Spans the window in the back of a robot's elbow housing, under a gasketed cover that closes it, and carries the roll drive. Datum: housing's back face at the roll axis; y across, z up.

- Housing: M6 threads at y = ±55, z = −84 and 42; 5 mm dowels at (−20, −84) and (20, 42). Window y = −85 to 78, z = −75 to 33.
- A drive tube on the axis, 32 mm across, runs in a bearing 30 × 42 × 7 mm whose outer ring must float endways.
- Motor, 60 mm square, hangs inside the window: pilot 50 mm, four M5 on 70 mm. A 240 mm belt joins 24 teeth to the tube's 30, pitch 5 mm, and needs tensioning.
- Plug panel centred at (58, −17): opening 28 × 74 mm, two M4 90 mm apart upright.
- Cable bracket: M4 at (0, −46) and (0, −58).
- Room: y ±85, z −103 to 49.
- Motor peak 3.8 N m. 400 a year.

The bearing must sit true to the roll axis, so this is a machined plate and not sheet. I mill it from 6061-T6, 8 mm thick, just more than the bearing's 7 mm. The 42 mm seat goes right through, and the ring is free to float.

The belt fixes the motor 52.3 mm from the axis. At (−50.5, −13.5) it clears both the window's edge and the tube. Its pilot and screws sit in slots with 3 mm of travel for tensioning. About 4.6 mm of metal remains between pilot slot and bearing seat, but only 3.0 mm between the nearest screw slot and the seat. That is still fair for a belt force of 3.8 / 0.0191 = 200 N: even if this 3 × 8 mm web took all of it, the stress would be about 8 MPa.

The dowel nearer the bearing has a reamed hole and locates the plate. The other enters a slot that points at the first, so it only stops rotation and never fights it. Seat, dowel hole and slots are cut in one holding.

The part in build123d (millimetres):

```python
"""Bulkhead. Its x and y are the brief's y and z, but from an origin 135 below the roll axis; z = 0 lies on the housing's back face."""

import math
from dataclasses import dataclass
from build123d import *

ROLL_OFFSET = 135
Z = Vector(0, 0, 1)
CENTRE = [(0, 0)]
PITCH = {3: 0.5, 4: 0.7, 5: 0.8, 6: 1, 8: 1.25, 10: 1.5, 12: 1.75, 14: 2, 20: 1.5, 32: 1.5}  # M20 and M32 to EN 60423, for glands
CLEARANCE = {3: 3.4, 4: 4.5, 5: 5.5, 6: 6.6, 8: 9, 10: 11, 12: 13.5, 14: 15.5}
DRILL_POINT = 0.3  # of the diameter
SLOT_TRAVEL, SLOT_PLAY, SLOT_LEAD = 1, 0.02, 0.5  # a dowel's room along and across its slot, and the slot's lead-in


def polar(radius, angle, centre=(0, 0)):
    return centre[0] + radius * math.cos(math.radians(angle)), centre[1] + radius * math.sin(math.radians(angle))


def ring(count, circle, start=0, centre=(0, 0)):
    return [polar(circle / 2, start + 360 * k / count, centre) for k in range(count)]


def grid(wide, high, centre=(0, 0)):
    return [(centre[0] + i * wide / 2, centre[1] + j * high / 2) for i, j in ((-1, -1), (1, -1), (1, 1), (-1, 1))]


def at_z(z, spots):
    return [Vector(u, v, z) for u, v in spots]


def corners(*points):
    """An outline is a list of circles (u, v, radius) that a band runs round anticlockwise; hollow corners have a negative radius. This one is a polygon with rounded corners."""
    circles = []
    for before, (u, v, radius), after in zip(points[-1:] + points[:-1], points, points[1:] + points[:1]):
        a, b = (Vector(p[0] - u, p[1] - v).normalized() for p in (before, after))
        centre = Vector(u, v) + (a + b) * (radius / abs(a.cross(b).Z))
        circles.append((centre.X, centre.Y, math.copysign(radius, b.cross(a).Z)))
    return circles


def oblong(u0, u1, v0, v1, radius):
    return corners((u0, v0, radius), (u1, v0, radius), (u1, v1, radius), (u0, v1, radius))


def around(spots, radius):
    return [(u, v, radius) for u, v in spots]


def inset(outline, by):
    return [(u, v, radius - by) for u, v, radius in outline]


def shifted(outline, du, dv):
    return [(u + du, v + dv, *rest) for u, v, *rest in outline]


def arcs(outline):
    """For each circle of an outline: where the band meets it, the middle of its arc, and where the band leaves."""
    leaves = [math.degrees(math.atan2(b[1] - a[1], b[0] - a[0]) + math.asin((a[2] - b[2]) / math.dist(a[:2], b[:2]))) - 90 for a, b in zip(outline, outline[1:] + outline[:1])]
    found = []
    for (u, v, radius), start, end in zip(outline, leaves[-1:] + leaves[:-1], leaves):
        sweep_angle = (end - start) % 360 if radius >= 0 else -((start - end) % 360)
        found.append([polar(radius, start + sweep_angle * share, (u, v)) for share in (0, 0.5, 1)])
    return found


def band(outline, at=at_z, level=0):
    if len(outline) == 1:
        a, b, c, d = at(level, ring(4, 2 * outline[0][2], 0, outline[0][:2]))
        return Wire.make_circle(outline[0][2], Plane((a + c) / 2, a - c, (a - c).cross(b - d)))
    bends, edges = [at(level, arc) for arc in arcs(outline)], []
    for bend, following in zip(bends, bends[1:] + bends[:1]):
        if (bend[0] - bend[2]).length > 1e-6:
            edges.append(Edge.make_three_point_arc(*bend))
        edges.append(Edge.make_line(bend[2], following[0]))
    return Wire(edges)


def lofted(at, sections, rounds=()):
    """A body through sections (level, outline); rounds (level, radius) round the edges at those levels."""
    body, axis = Solid.make_loft([band(outline, at, level) for level, outline in sections], ruled=True), at(1, CENTRE)[0]
    for level, radius in rounds:
        if radius:
            body = body.fillet(radius, [e for e in body.edges() if all(abs((e @ t).dot(axis) - level) < 1e-3 for t in (0, 0.5, 1))])
    return body


def spun(profile, axis=Z, origin=(0, 0, 0)):
    """A body of revolution from points (radius, height)."""
    section = Face(Wire.make_polygon([(radius, 0, height) for radius, height in profile]))
    return Solid.revolve(section, 360, Axis.Z).moved(Plane(origin, z_dir=axis).location)


@dataclass
class Flat:
    """A flat piece on z = 0: its outline, round holes (u, v, radius), other openings, and round lugs that stand into them."""
    thick: float
    outline: list
    holes: list = ()
    openings: list = ()
    lugs: list = ()

    def sketch(self):
        with BuildSketch() as blank:
            add(Face(band(self.outline)))
            for opening in self.openings:
                add(Face(band(opening)), mode=Mode.SUBTRACT)
            for circles, mode in ((self.lugs, Mode.ADD), (self.holes, Mode.SUBTRACT)):
                for u, v, radius in circles:
                    with Locations((u, v)):
                        Circle(radius, mode=mode)
        return blank.sketch


def plate(flat):
    extrude(flat.sketch(), flat.thick, dir=Z)


@dataclass
class Bored:
    """A flat-bottomed bore with a lead-in chamfer."""
    points: list
    out: Vector
    d: float
    depth: float
    lead: float = 0
    above: float = 0

    def profile(self):
        r = self.d / 2
        return list(dict.fromkeys([(0, -self.depth), (r, -self.depth), (r, -self.lead if self.lead else self.above), (r + self.lead, self.above), (0, self.above)]))


@dataclass
class Drilled:
    points: list
    out: Vector
    d: float
    depth: float
    above: float = 0

    def profile(self):
        return [(0, -self.depth - DRILL_POINT * self.d), (self.d / 2, -self.depth), (self.d / 2, self.above), (0, self.above)]


@dataclass
class Reamed:
    """An H7 hole, drilled 0.2 under and 2 deeper."""
    points: list
    out: Vector
    d: float
    depth: float
    above: float = 0

    @property
    def core(self):
        return Drilled(self.points, self.out, self.d - 0.2, self.depth + 2)

    def profile(self):
        return [*self.core.profile()[:2], (self.core.d / 2, -self.depth), (self.d / 2, -self.depth), (self.d / 2, self.above), (0, self.above)]


class Tapped(Reamed):
    """A metric thread, drilled two pitches deeper."""

    @property
    def core(self):
        return Drilled(self.points, self.out, round(self.d - PITCH[self.d] + 0.01, 1), self.depth + 2 * PITCH[self.d], self.above)


@dataclass
class DowelSlot:
    """A slot that points at the pilot or first dowel of its joint, so that the dowel in it only clocks the piece."""
    point: Vector
    out: Vector
    toward: Vector
    d: float
    depth: float

    @property
    def place(self):
        return seat(self.point, self.out, self.toward - self.point)

    @property
    def outline(self):
        return around(ring(2, SLOT_TRAVEL), (self.d + SLOT_PLAY) / 2)


def dowel_slots(*features):
    for slot in features:
        sections = [(-slot.depth, slot.outline), (-SLOT_LEAD, slot.outline), (0, inset(slot.outline, -SLOT_LEAD))]
        add(slot.place * lofted(at_z, sections), mode=Mode.SUBTRACT, clean=False)


def machine(*features):
    for feature in features:
        add([spun(feature.profile(), feature.out, point) for point in feature.points], mode=Mode.SUBTRACT, clean=False)


def seat(point, out, across=None):
    """The place of a piece whose z looks along out and whose x lies along across."""
    return Plane(point, x_dir=across, z_dir=out).location


SMALL_PILOT = 50
SMALL_BOLTS = ring(4, 70, 45)
J4_AT = (0, ROLL_OFFSET)
BULKHEAD_BOLTS, BULKHEAD_DOWELS = grid(110, 126, (0, 114)), [(-20, 51), (20, 177)]
J4_MOTOR_AT = (-50.5, 121.5)  # for a belt of 240; at the end of its slots the motor is still 3 from the cast wall
BULKHEAD_THICK, TUBE_BEARING = 8, (30, 42, 7)
PLUGS_AT = (58, 118)
PLUG_PLATE_BOLTS = ring(2, 90, 90)
TIE_BOLTS = ring(2, 12, 0, (-52, 0))  # of the bracket that holds the cable on the roll axis, from that axis
BELT_TRAVEL = 3


def slots(spots, radius):
    return [around(ring(2, BELT_TRAVEL, 0, spot), radius) for spot in spots]


def motor_slots(centre):
    return slots([centre], SMALL_PILOT / 2 + 0.2) + slots(shifted(SMALL_BOLTS, *centre), CLEARANCE[5] / 2)


BULKHEAD = Flat(BULKHEAD_THICK, oblong(-84, 84, 44, 183, 18), openings=[shifted(oblong(-14, 14, -37, 37, 8), *PLUGS_AT), *motor_slots(J4_MOTOR_AT)])
BULKHEAD_HOLES = {
    "holes": Drilled(at_z(BULKHEAD_THICK, BULKHEAD_BOLTS), Z, CLEARANCE[6], BULKHEAD_THICK + 0.5),
    "dowel hole": Reamed(at_z(BULKHEAD_THICK, BULKHEAD_DOWELS[1:]), Z, 5, BULKHEAD_THICK + 0.5),
    "bearing seat": Bored(at_z(BULKHEAD_THICK, [J4_AT]), Z, TUBE_BEARING[1], BULKHEAD_THICK + 0.5, 0.5),  # this bearing floats: the reducer locates the tube
    "threads": Tapped(at_z(BULKHEAD_THICK, shifted(PLUG_PLATE_BOLTS, *PLUGS_AT) + [(0, ROLL_OFFSET + u) for u, _ in TIE_BOLTS]), Z, 4, BULKHEAD_THICK + 2),
}
BULKHEAD_SLOT = DowelSlot(Vector(*BULKHEAD_DOWELS[0], 0), -Z, Vector(*BULKHEAD_DOWELS[1], 0), 5, BULKHEAD_THICK)  # the dowel nearer the bearing locates, this one clocks

with BuildPart() as bulkhead:
    plate(BULKHEAD)
    machine(*BULKHEAD_HOLES.values())
    dowel_slots(BULKHEAD_SLOT)

result = bulkhead.part
```
